Needed: the foot that carries one side of a control box on a cart's rail. Sizes are from the box's side face and the rail's top.

- The box's side is vertical, and its underside hangs 4 above the rail's top. Two M4 threads in it lie at heights 18 and 35, one above the other.
- The rail runs along the box's side, from 4 to 44 away from it. Its slot for M5 nuts is 24 away.
- An upright stands on the frame 20 to one side of the M4 threads' line.
- The foot must sit flat on the rail although box height may vary by 2 mm and spacing by 1.
- Load: half of an 11 kg box, plus its 4.5 kg door, which swings out to hang 315 beyond this foot. The feet stand 590 apart, so that makes about 120 N down.
- The other side of the box is the mirror image and takes the same part.
- Cleanroom; two per cart, 600 a year.

The box doesn't rest on the rail; it hangs beside it, and this angle bridges the 4 mm between them. I fold it from 2 mm stainless 304, laser cut, with a single bend. It is symmetrical, so it fits both sides.

At the rail's edge the foot bends under 120 N x 4 mm. Across its 30 mm width that gives 480 / (30 x 2² / 6) = 24 MPa, far below the sheet's yield.

The leg is 47 high, with two upright slots 10 x 4.5. They allow 3 mm up or down, so the foot can be set down on the rail before the M4 screws are tightened. The slots run the way the load does, so friction carries the box: two screws at 1.5 kN hold 2 x 1,500 x 0.15 = 450 N.

The foot is 33 long, 9 past the rail's slot, which supports the M5 screw's head. Its hole is 7.5 long, for 1.25 of sideways adjustment. The width of 30 leaves 5 to the upright.

The model, in FreeCAD:

```python
"""Foot bracket."""

import FreeCAD as App
import Part
from FreeCAD import Vector

PROFILE = 40
CART_D = 630
HALF = PROFILE / 2
POST_Y = CART_D / 2 - HALF
BRACKET_T = 2
BOX_NECK = 271
FOOT_W = 30
FOOT_H = 47
FOOT_L = 33
FOOT_SCREW_ZS = (18, 35)


def angle(foot, height, width, r=BRACKET_T):
    """Its heel lies on the x axis, the foot toward +y and the leg up."""
    t = BRACKET_T
    x = width / 2
    points = [(0, 0), (foot, 0), (foot, t), (t, t), (t, height), (0, height), (0, 0)]
    section = Part.Face(Part.makePolygon([Vector(-x, y, z) for y, z in points]))
    bracket = section.extrude(Vector(width, 0, 0))

    # The bend, outside and inside
    for corner, radius in ((Vector(0, 0, 0), r + t), (Vector(0, t, t), r)):
        bend = [e for e in bracket.Edges if e.CenterOfMass.distanceToPoint(corner) < 1e-4]
        bracket = bracket.makeFillet(radius, bend)

    # The free corners of the leg and the foot
    ends = [Vector(side, t / 2, height) for side in (-x, x)]
    ends += [Vector(side, foot, t / 2) for side in (-x, x)]
    corners = [e for e in bracket.Edges if any(e.CenterOfMass.distanceToPoint(p) < 1e-4 for p in ends)]
    return bracket.makeFillet(2, corners)


def slot(length, width, depth):
    """Slot along y, centred on the origin, from z = 0 up."""
    r = width / 2
    s = length / 2 - r
    outline = Part.Wire([
        Part.LineSegment(Vector(r, -s, 0), Vector(r, s, 0)).toShape(),
        Part.Arc(Vector(r, s, 0), Vector(0, s + r, 0), Vector(-r, s, 0)).toShape(),
        Part.LineSegment(Vector(-r, s, 0), Vector(-r, -s, 0)).toShape(),
        Part.Arc(Vector(-r, -s, 0), Vector(0, -s - r, 0), Vector(r, -s, 0)).toShape(),
    ])
    return Part.Face(outline).extrude(Vector(0, 0, depth))


bracket = angle(FOOT_L, FOOT_H, FOOT_W)

screw_slot = slot(10, 4.5, BRACKET_T).rotated(Vector(0, 0, 0), Vector(1, 0, 0), 90)
for z in FOOT_SCREW_ZS:
    bracket = bracket.cut(screw_slot.translated(Vector(0, BRACKET_T, z)))

bracket = bracket.cut(slot(7.5, 5.5, BRACKET_T).translated(Vector(0, POST_Y - BOX_NECK, 0)))

result = bracket
Part.show(result)
```
